This beam guides one side of a router's gantry, and one design must fit left and right, 240 a year. From the drive screw's axis and mid-length, its outer face carries two size 15 profile rails, 880 mm long, at ±45 mm height, with M5 threads underneath at 60 mm pitch; the screw runs 33 mm out from the inner face, and its 52 mm wide nut housing reaches 20 mm back towards the beam. End plates bear at ±445 mm, with M6 screws at ±50 mm height and 6 mm dowels at ±36 mm, all 10 mm out from the inner face; four cross members, 25 mm thick, meet the inner face at ±95 and ±392 mm, 66 mm below the axis, each with two M6 threads 22 mm apart and a dowel between. Switch brackets need M4 threads inside, 5 mm below the axis, at ±360 and ±390 mm. The table lies 80 mm below the axis, guide blocks pass 4.5 mm off the outer face, and the gantry puts up to 320 N on one beam.

Straight rail seats matter more here than strength, since 320 N is little for a beam of this depth. It is milled from 25 mm 6061 plate to 890 x 138 mm, 20 mm thick at the rail seats and 22 mm over the ledges, with both seats cut in one set-up so that they are parallel.

- **Ledges:** each rail is pushed against a 2 mm ledge milled with its seat, which sets its line without a gauge.
- **Trough:** the nut housing comes within 13 mm of the inner face. A trough 54 mm wide and 8 mm deep leaves a 12 mm web and 1 mm of clearance.
- **Rail screws:** plain holes let them in from the inner face.
- **Cross-member screws:** their heads are sunk, because a 6 mm head would foul the guide blocks.

All holes are symmetrical about mid-length, so the same beam turns round for the other side. Dowel holes are a press fit at the ends and a slip fit at the cross members.

CAD program (CadQuery, mm):

```python
"""Side beam. x along the beam, y up from the screw's axis, z out from the inner face. It suits either side."""

import math
import cadquery as cq

PITCH = {3: 0.5, 4: 0.7, 5: 0.8, 6: 1, 8: 1.25, 10: 1.5, 12: 1.5}
CORE = {3: 2.5, 4: 3.3, 5: 4.2, 6: 5, 8: 6.8, 10: 8.5, 12: 10.5}
CLEAR = {3: 3.4, 4: 4.5, 5: 5.5, 6: 6.6, 8: 9}
COUNTERBORE = {4: 8, 5: 10, 6: 11, 8: 15}
DRILL_POINT = 140
LEAD_IN = 0.5
DOWEL_DEPTH = 9
DOWEL_PRESS, DOWEL_SLIP, DOWEL_PILOT = 5.98, 6.05, 5.8  # pressed into one piece, a slip fit in the other
RIVET_FLANGE = (13, 1)
TABLE_Z = 330  # top face above the bench
STRIP_SCREW_Y = (-392, 95, 392)
CROSS_T = 25
CROSS_Y = sorted({s * y for y in STRIP_SCREW_Y for s in (-1, 1)})
CROSS_END_Y = 11
LEVEL_SHIM_T = 0.5  # picked at each bolt
CROSS_Z = TABLE_Z + RIVET_FLANGE[1] + LEVEL_SHIM_T
HOUSING_W = 52
HOUSING_BACK = 20
CHANNEL_W = HOUSING_W + 2
EDGE_R = 1  # upright edges of the milled plates
RAIL_PITCH = 60
LEDGE_H = 2
ANGLE_SCREW = (15, 17)
BEAM_L, BEAM_H, BEAM_T, BEAM_X = 890, 138, 20, 345  # side beams; BEAM_X is the inner face
BEAM_TOP = TABLE_Z + 140
Y_SCREW_X, Y_SCREW_Z = 378, TABLE_Z + 80  # under the upper rail
TROUGH_DEPTH = BEAM_X + BEAM_T - (Y_SCREW_X - HOUSING_BACK - 1)  # room for the nut in the beam's outer face
Y_RAIL_HOLES = 15
Y_RAIL_U = 45
Y_LEDGE = Y_RAIL_U - 15 / 2
BEAM_END_SCREWS, BEAM_END_DOWELS = (-50, 50), (-36, 36)
Y_SENSOR_Y, Y_SENSOR_Z = 375, TABLE_Z + 58
DOWN, LEFT, RIGHT = (0, 0, -1), (-1, 0, 0), (1, 0, 0)


def point_depth(d):
    return d / 2 / math.tan(math.radians(DRILL_POINT / 2))


def blind_holes(body, points, profile, out):
    """Cut a half section of (radius, z) points, revolved about the hole's axis, at each point."""
    cutter = cq.Workplane("XZ").polyline(profile).close().revolve(360, (0, 0), (0, 1)).val()
    for p in points:
        body = body.cut(cutter.moved(cq.Plane(origin=p, normal=out).location))
    return body


def tapped_holes(body, points, size, depth, out):
    """Blind, with the tap drill three pitches deeper."""
    core, drilled = CORE[size] / 2, depth + 3 * PITCH[size]
    profile = [
        (0, 0),
        (size / 2, 0),
        (size / 2, -depth),
        (core, -depth),
        (core, -drilled),
        (0, -drilled - point_depth(CORE[size])),
    ]
    return blind_holes(body, points, profile, out)


def dowel_holes(body, points, out, d=DOWEL_PRESS):
    """Reamed to diameter d, with a lead-in."""
    r, pilot, drilled = d / 2, DOWEL_PILOT / 2, DOWEL_DEPTH + 0.6
    profile = [
        (0, 0),
        (r + LEAD_IN, 0),
        (r, -LEAD_IN),
        (r, -DOWEL_DEPTH),
        (pilot, -DOWEL_DEPTH),
        (pilot, -drilled),
        (0, -drilled - point_depth(2 * pilot)),
    ]
    return blind_holes(body, points, profile, out)


top, cross = BEAM_TOP - Y_SCREW_Z, CROSS_Z + CROSS_T / 2 - Y_SCREW_Z

beam = (
    cq.Workplane("XY", origin=(0, top - BEAM_H / 2, 0))
    .box(BEAM_L, BEAM_H, BEAM_T, centered=(True, True, False))
    .edges("|Z")
    .fillet(EDGE_R)
)
ledge = cq.Workplane("XY", origin=(0, 0, BEAM_T)).box(
    BEAM_L, 2 * Y_LEDGE, LEDGE_H, centered=(True, True, False)
)
channel = cq.Workplane("XY", origin=(0, 0, BEAM_T - TROUGH_DEPTH)).box(
    BEAM_L, CHANNEL_W, TROUGH_DEPTH + LEDGE_H, centered=(True, True, False)
)
beam = beam.union(ledge).cut(channel)

sensor_v = Y_SENSOR_Z + ANGLE_SCREW[1] - Y_SCREW_Z
beam = (
    beam.copyWorkplane(cq.Workplane("XY", origin=(0, 0, BEAM_T)))
    .rarray(RAIL_PITCH, 2 * Y_RAIL_U, Y_RAIL_HOLES, 2)
    .hole(CLEAR[5])
    .pushPoints([(y + k * CROSS_END_Y, cross) for y in CROSS_Y for k in (-1, 1)])
    .cboreHole(CLEAR[6], COUNTERBORE[6], 7)
    .pushPoints([(s * Y_SENSOR_Y + k * ANGLE_SCREW[0], sensor_v) for s in (-1, 1) for k in (-1, 1)])
    .hole(4)
)
beam = dowel_holes(beam, [(y, cross, 0) for y in CROSS_Y], DOWN, DOWEL_SLIP)
for end in (LEFT, RIGHT):
    x = end[0] * BEAM_L / 2
    beam = tapped_holes(beam, [(x, u, BEAM_T / 2) for u in BEAM_END_SCREWS], 6, 14, end)
    beam = dowel_holes(beam, [(x, u, BEAM_T / 2) for u in BEAM_END_DOWELS], end)

result = beam
```
